This is the sheet for the stator core of an eight-pole servo motor that runs to 3,000 rpm, which is 200 Hz. The core is 95 mm long, and we need 5,000 cores a year.

All sizes are from the shaft's axis. The aluminium frame's bore is 137.96 to 138.00 mm and can be heated to 180 °C for fitting; afterwards resin is poured in. The rotor is 78.5 mm across, needs at least 0.7 mm of running gap, and gives a field of about 0.9 T at its crest. Twelve coils, one to a tooth, are wound in place by a needle 2.8 mm across. End caps locate by 2.8 mm pegs at a radius of 64 mm, on each tooth's centre line. Peak torque is 50 N m, and it must reach the frame even when that runs hot.

At 200 Hz, 0.5 mm electrical steel keeps the iron loss moderate, and 950,000 sheets a year pay for a progressive die. The sheet is one closed ring, so the core needs no joints.

The bore is 80 mm, for a 0.75 mm gap. Each tooth gathers about 0.74 T over a 20.9 mm pitch, so at 12 mm wide it runs at 1.3 T. The ring behind the slots is 6.8 mm deep at its narrowest and carries half a pole's flux at 1.3 T. Both leave room for peak current. The slot mouths are 3.4 mm wide, to pass the needle.

The outside is 138.1 mm, punched to -0.03/+0.13, so it is 0.07 to 0.27 mm tight in the frame. Hot aluminium can lose that grip, so twelve flutes 4 mm wide, one behind each tooth, let the resin key the core. Peg holes are 3 mm and also serve as pilots in the die.

The part in build123d (millimetres):

```python
"""Stator lamination. One ring, whose teeth are wound by a needle through the slots' mouths."""

import math
from build123d import *

DRAFT = 1.5  # degrees; only a default of lean(), not used in this sheet
FRAME_BORE = 138
TEETH, FIRST_TOOTH = 12, 15
STATOR_BORE = 80
SHRINK_FIT = 0.1
SHEET_T = 0.5
TOOTH_W = 12
TOOTH_FROM = 42.5
SLOT_FLOOR = 61.5
SLOT_MOUTH = 3.4
SLOT_R = 0.5
PEG_AT, PEG_HOLE_D = 64, 3
FLUTE_W, FLUTE_AT = 4, 67.5  # a flute behind each tooth, which the resin fills
LINER_LIP = 3.6


def lean(length, degrees=DRAFT):
    """How far a line at that angle strays sideways over a length."""
    return length * math.tan(math.radians(degrees))


def in_slot(points):
    """Where points of a tooth along +y lie when the slot beside it lies along +y."""
    return [tuple(Vector(p).rotate(Axis.Z, 180 / TEETH))[:2] for p in points]


def slot_corners(inset=0.0):
    """One side of the slot that lies along +y: under the tooth's tip, and up its flank to the flat floor."""
    half, flank = 180 / TEETH, TOOTH_W / 2 + inset
    floor = (SLOT_FLOOR - inset) / math.cos(math.radians(half)) - lean(flank, half)
    return in_slot([(TOOTH_W / 2 + LINER_LIP, TOOTH_FROM + inset), (flank, TOOTH_FROM + inset), (flank, floor)])


def both_sides(side):
    return side + [(-x, y) for x, y in side[::-1]]


def slot_outline():
    """A slot with its mouth, which runs on into the bore."""
    lip, corner, *rest = slot_corners()
    mouth = corner[1] + (-SLOT_MOUTH / 2 - corner[0]) * (lip[1] - corner[1]) / (lip[0] - corner[0])
    side = [(-SLOT_MOUTH / 2, STATOR_BORE / 2 - 1), (-SLOT_MOUTH / 2, mouth), corner, *rest]
    return both_sides(side)


def stack_outline(d):
    """The stack's rim, with a flute behind each tooth."""
    with BuildSketch() as outline:
        Circle(d / 2)
        with PolarLocations(FLUTE_AT, TEETH, FIRST_TOOTH):
            RectangleRounded(FLUTE_W, FLUTE_W, SLOT_R, align=(Align.MIN, Align.CENTER), mode=Mode.SUBTRACT)
    return outline.sketch


with BuildSketch() as slot:
    Polygon(*slot_outline()[::-1], align=None)
    fillet([v for v in slot.vertices() if abs(v.X) > SLOT_MOUTH], SLOT_R)
with BuildPart() as sheet:
    with BuildSketch():
        add(stack_outline(FRAME_BORE + SHRINK_FIT))
        Circle(STATOR_BORE / 2, mode=Mode.SUBTRACT)
        with PolarLocations(0, TEETH):
            add(slot.sketch, mode=Mode.SUBTRACT)
        with PolarLocations(PEG_AT, TEETH, FIRST_TOOTH):
            Circle(PEG_HOLE_D / 2, mode=Mode.SUBTRACT)
    extrude(amount=SHEET_T)

result = sheet.part
```
